At a robot's shoulder, a reducer's output is bolted to the inside of a 14 mm aluminium wall, and this part lines the two up. It goes in from outside once the arm is in place, and must come out again before the arm can be removed. From the floor of the output's recess, 80 mm across and 5 deep, the wall runs from 5 to 19 mm with an 80 mm bore. Twelve M8 cap screws, heads 13 mm across, stand on the wall on a 100 mm circle. A 69 mm pulley hub spins inside at 2,800 rpm, and its toothed rim starts at 30.5 mm. Until the screws are tight, the part may carry the arm's 0.7 kN. Yearly need: 300.

The ring has to be tight in the wall, easy in the reducer and removable from outside. I turn it from C45 steel, which stands repeated pulling, and oil it.

Its body is 80.08 mm across, a press fit in the aluminium. The nose is 79.96 mm, so it slips into the recess, and it stops 0.5 mm above the floor. The 73 mm bore leaves 2 mm around the spinning hub.

A collar stops the ring against the wall, so its depth needs no measuring. The screw heads leave a circle of 100 - 13 = 87 mm, and the collar is 86.2 mm. It is 5 mm thick and ends at 24 mm, 6.5 mm short of the pulley's rim. A groove 2 mm wide round the collar gives a puller its grip, since nothing behind the ring can be reached to push it out.

CAD program (build123d, mm):

```python
"""Shoulder centring ring."""

from collections import namedtuple
from build123d import *

CHEEK_PAD_Y = 130
CHEEK_SEAT_Y = 144
Reducer = namedtuple("Reducer", "size ratio rated peak kg od flange pcd count screw body depth out_z out_d out_pcd out_count out_screw recess shaft bore in_pcd in_screw tail")
MAIN_GEAR = Reducer(45, 120, 523, 1070, 10.0, 195, 16, 180, 18, 6, 160, 44, 32, 134, 100, 12, 8, 80, 70, 52, 61, 4, 8)
RECESS_DEPTH = 5
CAP_HEAD = {3: (5.5, 2.5), 4: (7, 3), 5: (8.5, 4), 6: (10, 5), 8: (13, 6), 10: (16, 8), 16: (24, 14)}  # ISO 4762: head and key


def turned(profile, face=Plane.XY, mode=Mode.ADD):
    """A profile of (radius, height), revolved about a face's normal."""
    with BuildSketch(Plane(face.origin, face.x_dir, -face.y_dir)) as section:
        Polygon(*profile, align=None)
    revolve(section.sketch, Axis(face.origin, face.z_dir), mode=mode)


RING_PLAY = 3


def ring_profile(gear, length):
    """Pressed into the casting; its nose slips into the reducer's recess and stays off the floor."""
    inner, nose, outer, tip = (gear.shaft + RING_PLAY) / 2, gear.recess / 2 - 0.02, gear.recess / 2 + 0.04, 0.5
    return [(inner, tip + 0.5), (inner + 0.5, tip), (nose - 0.5, tip), (nose, tip + 1), (nose, RECESS_DEPTH + 0.5), (outer, RECESS_DEPTH + 1.5),
            (outer, length - 1), (outer - 0.5, length), (inner + 0.5, length), (inner, length - 0.5)]


RING_LIP, RING_GROOVE = 1.5, 2
SHOULDER_RING = (MAIN_GEAR, CHEEK_SEAT_Y - CHEEK_PAD_Y)


def collared_ring_profile(gear, wall, grooved=True):
    """Its collar stops on the casting, inside the screws' heads, and has a groove for a puller."""
    seat = RECESS_DEPTH + wall
    top, collar = seat + 2 * RING_LIP + RING_GROOVE, (gear.out_pcd - CAP_HEAD[gear.out_screw][0]) / 2 - 0.4
    plain = ring_profile(gear, top)
    outer = plain[5][0]
    groove = [(collar, seat + RING_LIP), (outer, seat + RING_LIP), (outer, top - RING_LIP), (collar, top - RING_LIP)]
    return [*plain[:6], (outer, seat), (collar, seat), *groove * grooved, (collar, top), *plain[-2:]]


profile = collared_ring_profile(*SHOULDER_RING)

with BuildPart() as part:
    turned(profile)

result = part.part
```
